- Two circuit boards of a desk robot, its controller and its motor driver, need one mount above a gearbox.
- Datum: x inward from the side wall's inner face, y back from the front wall's outer face, z up from the gearbox's top.
- Side wall: 5 mm plywood, which may be pierced. The end walls' inner faces are at y = 5 and 100.6.
- Gearbox top, flat: x = 0 to 18.8, y = 55.3 to 87.9. A nut at y = 61, x = 18.8 to 22.8, stands up to 0.7 mm above it.
- Controller's underside rests at (3.2, 8.8, 18.4), (26.4, 8.2, 15.2), (3.2, 55.0, 10.3) and (26.4, 54.5, 7.0), sloping 10° to the rear and 8° inward.
- Driver: level at z = 6, holes at x = 3.9 and 27.5, y = 64.2 and 95.8.
- Both boards are 1.6 mm thick, with 2.2 × 6.5 tapping screws. Parts reach up to 3.2 mm below the controller and 1.5 mm below the driver, there only ahead of y = 87.
- Loads: 30 N down on a plug at (29.9, 17.9); 20 N up or down at (26.2, 80.3).
- One a year.

The gearbox carries the rear half, but the front of the controller hangs free, so the wall must hold it. A rail runs along the wall, and a 3 mm rib reaches out to each inner controller post. At the front boss the rib is 14 mm tall and the plug's push is 21 mm away: 30 × 21 / (3 × 14² / 6) = 6.4 MPa, low for PETG.

Under the driver lies a deck of 3.5 mm, flat on the gearbox. Its front window clears the nut. Two tenons, 10 mm wide, enter the wall and help to take the loads up and down; three 2.5 × 12 screws through the wall keep them in. The front screw sits 9.5 mm up, where it resists the rib's pull.

The posts are 5 mm thick, square to their boards, with 1.75 mm pilots. Printed flat, the layers run along ribs and tenons, so bending doesn't peel them apart.

The model, in CadQuery:

```python
"""Controller bracket. Lies on the right gearbox, tenoned and screwed to the wall at x = 0. Controller and driver are screwed onto its posts."""

import cadquery as cq

INCH = 25.4
BOX_L = 4 * INCH
PLY = 5
NOTCH = 3  # depth of the finger joints between the box's walls
IN_L = BOX_L - 2 * NOTCH
AXLE_Z = 19
CASE_W = 22.5
GEARBOX_TOP = AXLE_Z + CASE_W / 2
PCB_T = 1.6
BOARD_GAP = 0.7  # to the walls
MCU_L = 51.5
MCU_W = 28.5
MCU_Y, MCU_Z, MCU_PITCH, MCU_ROLL = 6.6, 51, 10, 8  # of its front corner at the right wall
MCU_HOLE_GRID = (23.5, 47)
MCU_HOLES = [((MCU_W + i * MCU_HOLE_GRID[0]) / 2, (MCU_L + j * MCU_HOLE_GRID[1]) / 2) for j in (-1, 1) for i in (-1, 1)]
DRIVER_W, DRIVER_L, DRIVER_Y, DRIVER_LIFT = 30, 38, 80, 6  # over the right gearbox
DRIVER_HOLES = [(i * (DRIVER_W / 2 - 3.2), j * (DRIVER_L / 2 - 3.2)) for j in (-1, 1) for i in (-1, 1)]
BOARD_SCREW_L = 6.5
POST_D, POST_PILOT = 5, 1.75
MOUNT_SCREW_L = 12
MOUNT_PILOT = 2
BOSS_W, BOSS_L = 5.5, 9
TIP_ROOM, LEAD_IN = 0.7, 0.3  # under a screw's tip; chamfer
UNDER_BOARD = 3.4  # left free for parts and solder tails
RAIL = 4.5
RIB = 3
DECK_T = 3.5
RIB_YS, DECK_Y = (8, 54), (52, 98.5)
WINDOW_X, WINDOW_YS = (12, 25.5), [(57, 65.5), (71, 88)]  # the front one clears the gearbox's nut
WALL_SCREWS = [(14, 9.5), (50, BOSS_W / 2), (91.5, BOSS_W / 2)]  # y, and height over the gearbox
TENON_L, TENON_YS, TENON_PLAY = 10, (32, 75), 0.4


def pilot(diameter, depth):
    """Blind hole with a lead-in, down from the origin."""
    r, bottom = diameter / 2, -depth - TIP_ROOM
    return (
        cq.Workplane("XZ")
        .polyline([(0, 0), (r + LEAD_IN, 0), (r, -LEAD_IN), (r, bottom), (0, bottom)])
        .close()
        .revolve(360, (0, 0), (0, 1))
        .val()
    )


front, width, height = PLY + BOARD_GAP, BOARD_GAP + DRIVER_W, MCU_Z - GEARBOX_TOP

# undersides of the boards, and the wall
MCU = cq.Location((BOARD_GAP, MCU_Y, height - PCB_T), (-MCU_PITCH, 0, 0)) * cq.Location((0, 0, 0), (0, MCU_ROLL, 0))
DRIVER = cq.Location((BOARD_GAP + DRIVER_W / 2, DRIVER_Y, DRIVER_LIFT))
mcu_seats, driver_seats = [
    [board * cq.Location((x, y, 0)) for x, y in places] for board, places in ((MCU, MCU_HOLES), (DRIVER, DRIVER_HOLES))
]
wall_seats = [cq.Location((0, y, z), (0, -90, 0)) for y, z in WALL_SCREWS]

# under the controller: a rail along the wall, a rib to each inner post, and the front screw's boss
rib_l = mcu_seats[1].toTuple()[0][0]
bracket = (
    cq.Workplane(origin=(0, front, 0))
    .box(RAIL, RIB_YS[1] - front, height, centered=False)
    .union(
        cq.Workplane(origin=(0, front, 0)).box(BOSS_L, WALL_SCREWS[0][0] + BOSS_W / 2 - front, height, centered=False)
    )
    .union(
        cq.Workplane().pushPoints([(0, y) for y in RIB_YS]).box(rib_l, RIB, height, centered=(False, True, False))
    )
)
board_room = (
    cq.Workplane(cq.Plane(mcu_seats[0] * cq.Location((0, 0, -UNDER_BOARD)))).rect(2 * BOX_L, 2 * BOX_L).extrude(BOX_L)
)
bracket = bracket.cut(board_room)

# deck under the driver
deck = cq.Workplane(origin=(0, DECK_Y[0], 0)).box(width, DECK_Y[1] - DECK_Y[0], DECK_T, centered=False)
for start, end in WINDOW_YS:
    deck = deck.cut(
        cq.Workplane(origin=(WINDOW_X[0], start, 0))
        .box(WINDOW_X[1] - WINDOW_X[0], end - start, DECK_T, centered=False)
        .edges("|Z")
        .fillet(1.5)
    )
bosses = (
    cq.Workplane()
    .pushPoints([(0, y) for y, _ in WALL_SCREWS[1:]])
    .box(BOSS_L, BOSS_W, BOSS_W, centered=(False, True, False))
)
bracket = bracket.union(deck).union(bosses)

for seat in mcu_seats + driver_seats:
    bracket = bracket.union(cq.Workplane(cq.Plane(seat)).circle(POST_D / 2).extrude(-height))

# flat on the gearbox and the wall
bracket = bracket.intersect(cq.Workplane(origin=(0, front, 0)).box(width, IN_L, height, centered=False))

tenons = (
    cq.Workplane()
    .pushPoints([(TENON_PLAY - PLY, y) for y in TENON_YS])
    .box(PLY - TENON_PLAY, TENON_L, DECK_T, centered=(False, True, False))
    .edges("|Z and <X")
    .chamfer(2 * LEAD_IN)
)
bracket = bracket.union(tenons)

post_pilot = pilot(POST_PILOT, BOARD_SCREW_L - PCB_T)
for seat in mcu_seats + driver_seats:
    bracket = bracket.cut(cq.Workplane(obj=post_pilot.moved(seat)))
mount_pilot = pilot(MOUNT_PILOT, MOUNT_SCREW_L - PLY)
for seat in wall_seats:
    bracket = bracket.cut(cq.Workplane(obj=mount_pilot.moved(seat)))

result = bracket
```
